Two of these carry the rails along the first module of a robot's floor track, one on each side. The module is 2,835 mm long, and a joint plate 15.88 mm thick closes its right end within that length. Measured from the floor, the beam rests at 36 mm on cross bars 1,025 mm apart and carries a rail seat, 100 mm wide, at 236 mm. Cross members meet its inner side, and the rail runs 95 mm outward of that side. The robot's carriage can put up to 14 kN on one rail, anywhere along it, and the beam should sink less than 0.1 mm between its supports. It stands indoors among oil and dust. The shop welds the module and mills the rail seat afterwards; 80 beams are needed a year.

The height between cross bars and rail seat is 200 mm, so I look for a section that fills it. A standard 150 × 200 × 8 mm rectangular tube in S235 does, and it only has to be sawn. Its middle lies 75 mm from the inner side and the rail runs at 95, so the load sits 20 mm off centre and twists the beam with 14 kN × 20 mm = 280 N m. A closed tube bears that far better than an open I or channel.

With the whole 14 kN in the middle of a 1,025 mm span, the sag is F L³ / 48 E I = 0.05 mm, with I about 29 × 10⁶ mm⁴. The stress is only some 12 MPa, so stiffness decides, not strength.

The length is 2,835 less the joint plate, 2,819.1 mm, with both ends square. There are no holes: everything is welded on, and the accurate faces are milled on the seat later.

The model, in CadQuery:

```python
"""Beam."""

import cadquery as cq

MODULES = (27, 21, 14)  # in rail pitches; three bolted modules, each of which the router's table takes
BEAM_W, BEAM_H, BEAM_WALL, BEAM_R = 150, 200, 8, 12
RAIL_PITCH = 105  # profile rail size 45
THICK_T = 15.88

length = MODULES[0] * RAIL_PITCH - THICK_T

# A length of stock along x, its middle at the origin; w lies along y.
bore = (
    cq.Workplane("XY")
    .box(length, BEAM_W - 2 * BEAM_WALL, BEAM_H - 2 * BEAM_WALL)
    .edges("|X")
    .fillet(BEAM_R - BEAM_WALL)
)

result = (
    cq.Workplane("XY")
    .box(length, BEAM_W, BEAM_H)
    .edges("|X")
    .fillet(BEAM_R)
    .cut(bore)
)
```
